- Joins a saw's swing arm to its pivot hub. The arm passes beside the hub, and this part bridges the gap and carries the whole arm.
- Datum: the hub's upright axis. The hub is a steel cylinder, 70 mm in diameter and 476 mm high.
- The arm's nearer side plate is 3 mm steel, upright, with its face 65 mm from the axis.
- Near the hub this plate is 464 mm high, beginning 6 mm above the hub's lower end. It keeps that height from 30 mm behind the axis to 90 mm in front, measured along the arm.
- Load: 650 N downward at 2.1 m along the arm, so 1,365 Nm in the plane of the side plate.
- The joint is permanent. Hub and plate must stay parallel.
- Quantity: 300 a year.

The gap is 65 - 35 = 30 mm wide and 464 mm high, and 1,365 Nm has to cross it. A length of 80 x 30 x 3 mm rectangular tube fills it: sawn square from stock, welded to hub and plate, and coated with the arm. S235 suits the welding.

The tube stands upright over the plate's full height. Its two narrow walls link hub and arm and are sheared lengthwise. They are 77 mm apart between their middles, so each takes 1,365 / 0.077 = 17.7 kN, and 17,700 / (464 x 3) = 13 MPa. A single flat bar on edge would have no such pair of walls and would have to twist.

The 80 mm face lies flat on the thin side plate and spreads the load over two long welds. It runs from 25 mm behind the hub's axis to 55 mm in front. It thus stays where the plate has its full height, with 5 mm left for the weld at the rear edge.

CAD program (build123d, mm):

```python
"""Arm spacer.

The origin is the middle of the tube's lower end. The hub's upright axis is at x = 50, y = 15, and the arm runs toward -y.
"""

from functools import cache
from build123d import *

PIVOT_X = -1015
HUB_D = 70
ARM_X = -1112
ARM_W = 64
ARM_TOP = 584
ARM_HEEL = 120
CUT = Mode.SUBTRACT


def box_tube(w, h, wall, length, r=None):
    """Feature: rectangular tube along z."""
    r = r or 2 * wall
    with BuildSketch() as section:
        RectangleRounded(w, h, r)
        RectangleRounded(w - 2 * wall, h - 2 * wall, r - wall, mode=CUT)
    extrude(section.sketch, length)


@cache
def make_arm_spacer():
    with BuildPart() as p:
        box_tube(PIVOT_X - ARM_X - (ARM_W + HUB_D) / 2, 80, 3, ARM_TOP - ARM_HEEL)
    return p.part


result = make_arm_spacer()
```
